One bracket per rotor of a small drone. It holds the motor and the fixed shaft on which the geared rotor turns. Datum: rotor axis at the body's seam; x outward along the arm, z up.

- Body bosses, faces at z 6, for 2 mm screws: at (-32.85, 0) and at radius 19.2, ±80° from x. The pod's wall is just outside these.
- Motor: axis at x -18.35, face at z 10, can 20.1 across with flats 15.1 apart in y. Two M2 holes 12.4 apart along x. It goes in and out from below with its 6.8 mm pinion on.
- Shaft: 2.99 diameter, headed at its lower end, z -12 to 47.
- Gear wheel: 32 diameter, from z 14 up. Its lower bearing's inner ring, 4 mm outside, rests on this bracket. Round that ring the bearing's shield lies 0.2 back, out to 5.2 diameter.
- Loads: 3 N lift along the shaft; 3 N at the teeth, 11 N with the rotor blocked.
- The motor sheds 13 W.
- 400,000 a year.

The gear centres depend on this piece, so motor seat and shaft sleeve are one moulding. Polycarbonate stays stiff beside the hot motor, where ABS would soften sooner.

The sleeve is 26 mm long, to hold the thin shaft upright. It is cored, then drilled and reamed to 2.97 mm for a light press. Lift pulls the shaft's head against its lower end, so holding it does not depend on the press fit. The top narrows to 4.2 mm, to bear on the bearing's inner ring.

The motor's pocket has 0.25 mm of play all round, and four small crush ribs take it up and centre the can. A 7.2 mm hole lets the pinion through. Three arms, 4.4 mm wide and 1.5 mm thick, reach the bosses, stiffened by upright ribs. The tips of the side arms are trimmed to clear the pod's wall.

The model, in FreeCAD:

```python
"""Motor holder."""

import math
import FreeCAD as App
import Part
from FreeCAD import Vector

SPAN = 260  # rotor axis to rotor axis
ARM = SPAN / math.sqrt(2)
THIN = 1.2  # wall round the motor's pocket, nearly
DRAFT = 0.7
CLEAR = 2.3
SEAT = 1.5  # plastic under a screw's head
POD_SCREW_R = 19.2
MODULE = 0.5
PINION_TEETH = 11
GEAR_TEETH = 62
SHIFT = 0.3
GEAR_SHIFT = -0.1
CENTRES = MODULE * ((PINION_TEETH + GEAR_TEETH) / 2 + SHIFT + GEAR_SHIFT)  # contact ratio 1.48, and 1.29 where the wheel runs 0.1 out
MOTOR_D = 20.1
MOTOR_FLATS = 15.1
MOTOR_HOLES = 12.4
MOTOR_Z = 10
GEAR_Z = 14
SLEEVE_D, SLEEVE_BORE, SLEEVE_BOTTOM, SLEEVE_NOSE = 6.4, 2.97, -12, 4.2
HOLDER_Z, HOLDER_ARM, HOLDER_SKIRT, HOLDER_RIB, HOLDER_RIB_TOP = 4.5, 4.4, 2, 1.5, 12.4
PINION_WAY = 7.2  # the motor comes out with its pinion on
POCKET_PLAY, CRUSH_RIB, CRUSH_RIB_HIGH, CRUSH_RIB_ANGLE, CRUSH = 0.25, 1.4, 3, 30, 0.04  # four ribs centre the motor's can without play
HOLDER_EAR_ANGLE, HOLDER_EAR_U = 80, 151
HOLDER_EAR_TRIM = 0.25  # the tips of the side ears are cut back to clear the pod's wall
HOLDER_EARS = [(HOLDER_EAR_U - ARM, 0), *((POD_SCREW_R * math.cos(math.radians(HOLDER_EAR_ANGLE)), s * POD_SCREW_R * math.sin(math.radians(HOLDER_EAR_ANGLE))) for s in (1, -1))]

ORIGIN, X, Z = Vector(0, 0, 0), Vector(1, 0, 0), Vector(0, 0, 1)


def slope(angle):
    return math.tan(math.radians(angle))


def peg(d, z0, z1, draft=DRAFT):
    """A round post or hole, d across at z0, that widens toward z1."""
    base, way = Vector(0, 0, z0), Vector(0, 0, math.copysign(1, z1 - z0))
    high = abs(z1 - z0)
    return Part.makeCone(d / 2, d / 2 + high * slope(draft), high, base, way) if draft else Part.makeCylinder(d / 2, high, base, way)


def rib(x0, x1, width, z0, z1, draft=DRAFT):
    """A block along x that has its size at z0 and widens toward z1, or narrows if the draft is negative."""
    more = abs(z1 - z0) * slope(draft)
    low, high = (0, more) if z0 < z1 else (more, 0)
    half = width / 2
    wedge = Part.makeWedge(
        x0 - low, min(z0, z1), -half - low, -half - high, x0 - high,
        x1 + low, max(z0, z1), half + low, half + high, x1 + high,
    )
    return wedge.rotated(ORIGIN, X, 90)  # a wedge rises along y


def motor_body(more, z0, z1, draft=DRAFT):
    """The motor's can with its two flats, larger by more all round at z0."""
    can = peg(MOTOR_D + 2 * more, z0, z1, draft).rotated(ORIGIN, Z, 90)  # the seam falls in a flat
    flats = rib(-MOTOR_D, MOTOR_D, MOTOR_FLATS + 2 * more, z0, z1, draft)
    return can.common(flats).translated(Vector(-CENTRES, 0, 0))


def arm(x, y):
    """A flat arm from the sleeve's axis to a round ear at x, y."""
    long, half = math.hypot(x, y), HOLDER_ARM / 2
    start, end = Vector(long, half, HOLDER_Z), Vector(long, -half, HOLDER_Z)
    sides = Part.makePolygon([start, Vector(0, half, HOLDER_Z), Vector(0, -half, HOLDER_Z), end])
    tip = Part.Arc(end, Vector(long + half, 0, HOLDER_Z), start).toShape()
    outline = Part.Face(Part.Wire([*sides.Edges, tip]))
    return outline.extrude(Vector(0, 0, SEAT)).rotated(ORIGIN, Z, math.degrees(math.atan2(y, x)))


top, deck = HOLDER_Z + SEAT, MOTOR_Z + SEAT

trim = Part.makeCylinder(POD_SCREW_R + HOLDER_ARM / 2 - HOLDER_EAR_TRIM, GEAR_Z)
parts = [arm(*HOLDER_EARS[0]), *(arm(x, y).common(trim) for x, y in HOLDER_EARS[1:])]
parts += [motor_body(THIN + 0.3, HOLDER_Z, z, -DRAFT) for z in (deck, HOLDER_SKIRT)]
parts += [peg(SLEEVE_D, z, HOLDER_Z, 0.6) for z in (SLEEVE_BOTTOM, GEAR_Z - 1.5)]
parts.append(peg(SLEEVE_NOSE, GEAR_Z, GEAR_Z - 1.5, 36))
ribs = [(180, CENTRES - MOTOR_D / 2), (HOLDER_EAR_ANGLE, POD_SCREW_R - 3.2), (-HOLDER_EAR_ANGLE, POD_SCREW_R - 3.2)]
parts += [rib(0, long, HOLDER_RIB, HOLDER_RIB_TOP if angle < 180 else MOTOR_Z, top).rotated(ORIGIN, Z, angle) for angle, long in ribs]
holder = parts[0].multiFuse(parts[1:]).removeSplitter()

pinion_way = peg(PINION_WAY, MOTOR_Z - 1, deck + 1, 0).translated(Vector(-CENTRES, 0, 0))
holder = holder.cut(motor_body(POCKET_PLAY, MOTOR_Z, HOLDER_SKIRT - 1)).cut(pinion_way)

crush_ribs = []
for side in (1, -1):
    for angle in (side * CRUSH_RIB_ANGLE, side * CRUSH_RIB_ANGLE + 180):
        for z, draft in ((MOTOR_Z, 0), (HOLDER_Z, -11)):  # each with a lead-in
            post = peg(CRUSH_RIB, MOTOR_Z - CRUSH_RIB_HIGH, z, draft)
            post = post.translated(Vector(MOTOR_D / 2 - CRUSH + CRUSH_RIB / 2, 0, 0)).rotated(ORIGIN, Z, angle)
            crush_ribs.append(post.translated(Vector(-CENTRES, 0, 0)))
holder = holder.multiFuse(crush_ribs).removeSplitter()

screws = [(-CENTRES + s * MOTOR_HOLES / 2, 0) for s in (1, -1)] + HOLDER_EARS
for x, y in screws:
    holder = holder.cut(peg(CLEAR, SLEEVE_BOTTOM, GEAR_Z, 0).translated(Vector(x, y, 0)))
holder = holder.cut(peg(SLEEVE_BORE, SLEEVE_BOTTOM, GEAR_Z, 0))
holder = holder.cut(peg(SLEEVE_BORE, SLEEVE_BOTTOM + 0.4, SLEEVE_BOTTOM, 40))

result = holder.removeSplitter()
Part.show(result)
```
